Ten needle positioners of 0.5 kg, with magnetic or vacuum feet, stand on this platform of a wafer probe station; a hand resting on it with 20 N may move a needle tip by less than 20 µm. Positions are from the upright axis at the middle of the chuck's travel; the microscope's own axis, in the middle of its travel, stands 3 mm to the right. The platform hangs from a carriage that meets its rear edge 173 mm behind, with M6 threads 27 mm to each side and 9.5 mm above the platform's underside. A steel fork, 24 mm deep, is bolted up against the underside behind the axis and below both wings. Parked, the platform lies round a 152.4 mm chuck that may stand 63 mm off the axis; for loading, the chuck comes 76 mm forward beneath it and must lie open from above. A probe card holder takes ten M3 screws at a radius of 152.4 mm. Two vacuum manifolds stand above the platform on four brackets, each held by an M3 screw from above, 168 mm behind the axis and 80.5 or 149.5 mm to either side. An M3 screw in the underside, at the left edge, holds the earth lead. The lift lever's grip passes 261 mm to the right. The shop builds 60 stations a year.

Magnetic feet rule out aluminium, so the platform is 19 mm mild steel. It is stress relieved before milling, then ground on both faces and nickel plated against rust.

The parked chuck reaches 63 + 76 = 139 mm from the axis. An opening of 290 mm clears it by about 5 mm. Its mouth, 242 mm wide, runs out to the front and leaves 45 mm for the hand on each side of the chuck during loading. The wings give a total width of 456 mm, with 33 mm left beside the lever's grip.

Only 28 mm of steel remains behind the opening, where the wings' load crosses to the carriage. Bolted to the fork, that strip works as a section 43 mm deep. The fork's M6 holes are blind and leave 5 mm closed above them, so vacuum feet can stand there.

The two carriage screws run through the strip from front to back. Their heads lie in counterbores that are cut through the mouth.

The model, in FreeCAD:

```python
"""Platen."""

import math

import FreeCAD as App
import Part
from FreeCAD import Vector

UP = Vector(0, 0, 1)
DOWN = Vector(0, 0, -1)
BACK = Vector(0, 1, 0)
SIDES = (-1, 1)
PITCH = {2: 0.4, 2.5: 0.45, 3: 0.5, 4: 0.7, 5: 0.8, 6: 1, 8: 1.25}
CLEAR = {2: 2.4, 2.5: 2.9, 3: 3.4, 4: 4.5, 5: 5.5, 6: 6.6}
COUNTERBORE = {2: 4.1, 3: 6.2, 4: 7.6, 5: 9.5, 6: 11}


def polar(radius, angle):
    return radius * math.cos(math.radians(angle)), radius * math.sin(math.radians(angle))


def both(half):
    return -half, half


PLATEN_T = 19
PLATEN_HALF, PLATEN_Y, OPENING_D, MOUTH_HALF = 228, (-96, 173), 290, 121
PLATEN_CORNERS = (24, 46)
CARD_HOLES = [(s * x, y) for s in SIDES for x, y in (polar(152.4, a) for a in range(-20, 61, 20))]
PLATEN_SCREW_X, PLATEN_SCREW_RUN, PLATEN_SCREW_SINK = 27, 35, 12
FORK_ARM_X = (158, 204)
FORK_BACK_SCREWS = [(s * x, 164) for s in SIDES for x in (12, 56, 98, 135)]
FORK_ARM_SCREWS = [(s * sum(FORK_ARM_X) / 2, y) for s in SIDES for y in (50, 115)]
PLATEN_SCREWS = [(x, PLATEN_Y[1] - PLATEN_SCREW_RUN, PLATEN_T / 2) for x in both(PLATEN_SCREW_X)]
PLATEN_EARTH = (-221, 18)
ACCESSORY_HOLES = [(x, 13) for x in both(145)]  # M4, in the front faces
MANIFOLD_AT = (115, 105)
MANIFOLD_SCREWS = [(x, -2.5) for x in both(34.5)]
BRACKET_REACH = 63


def drilled(points, way, *steps):
    """Holes that enter at the points and run that way, in (diameter, depth) steps."""
    return [Part.makeCylinder(d / 2, depth, Vector(*p), way) for p in points for d, depth in steps]


def tapped(points, way, d, depth):
    return drilled(points, way, (d, depth), (d - PITCH[d], depth + 2 * PITCH[d]))


def clearance(points, way, d, depth, sink):
    return drilled(points, way, (CLEAR[d], depth), (COUNTERBORE[d], sink))


def at_y(y, points):
    return [(x, y, z) for x, z in points]


def at_z(z, points):
    return [(x, y, z) for x, y in points]


MANIFOLD_FEET = [(s * MANIFOLD_AT[0] + x, MANIFOLD_AT[1] + BRACKET_REACH) for s in SIDES for x, _ in MANIFOLD_SCREWS]

(front, rear), (small, large) = PLATEN_Y, PLATEN_CORNERS
# The mouth's walls run from the front to the round opening
mouth_y = -math.sqrt((OPENING_D / 2) ** 2 - MOUTH_HALF ** 2)
side = [
    (MOUTH_HALF, mouth_y),
    (MOUTH_HALF, front),
    (PLATEN_HALF - small, front),
    (PLATEN_HALF, front + small),
    (PLATEN_HALF, rear - large),
    (PLATEN_HALF - large, rear),
]
outline = [Vector(x, y, 0) for x, y in side + [(-x, y) for x, y in reversed(side)]]
opening = Part.Arc(outline[-1], Vector(0, OPENING_D / 2, 0), outline[0]).toShape()
wire = Part.Wire(Part.makePolygon(outline).Edges + [opening])
platen = Part.Face(wire).extrude(Vector(0, 0, PLATEN_T))

corners = [
    e for e in platen.Edges
    if abs(abs(e.CenterOfMass.x) - PLATEN_HALF) < 0.001 and abs(e.CenterOfMass.z - PLATEN_T / 2) < 0.001
]
platen = platen.makeFillet(10, corners)
platen = platen.makeChamfer(0.5, [e for e in platen.Edges if abs(e.CenterOfMass.z - PLATEN_T) < 0.001])

holes = tapped(at_z(PLATEN_T, MANIFOLD_FEET), DOWN, 3, 7)
holes += drilled(at_z(PLATEN_T, CARD_HOLES), DOWN, (3, 7), (3 - PITCH[3], PLATEN_T))
holes += clearance(PLATEN_SCREWS, BACK, 6, PLATEN_SCREW_RUN, sink=PLATEN_SCREW_SINK)
holes += tapped(at_z(0, FORK_BACK_SCREWS + FORK_ARM_SCREWS), UP, 6, 12)
holes += tapped(at_z(0, [PLATEN_EARTH]), UP, 3, 7)
holes += tapped(at_y(front, ACCESSORY_HOLES), BACK, 4, 8)

result = platen.cut(holes)
Part.show(result)
```
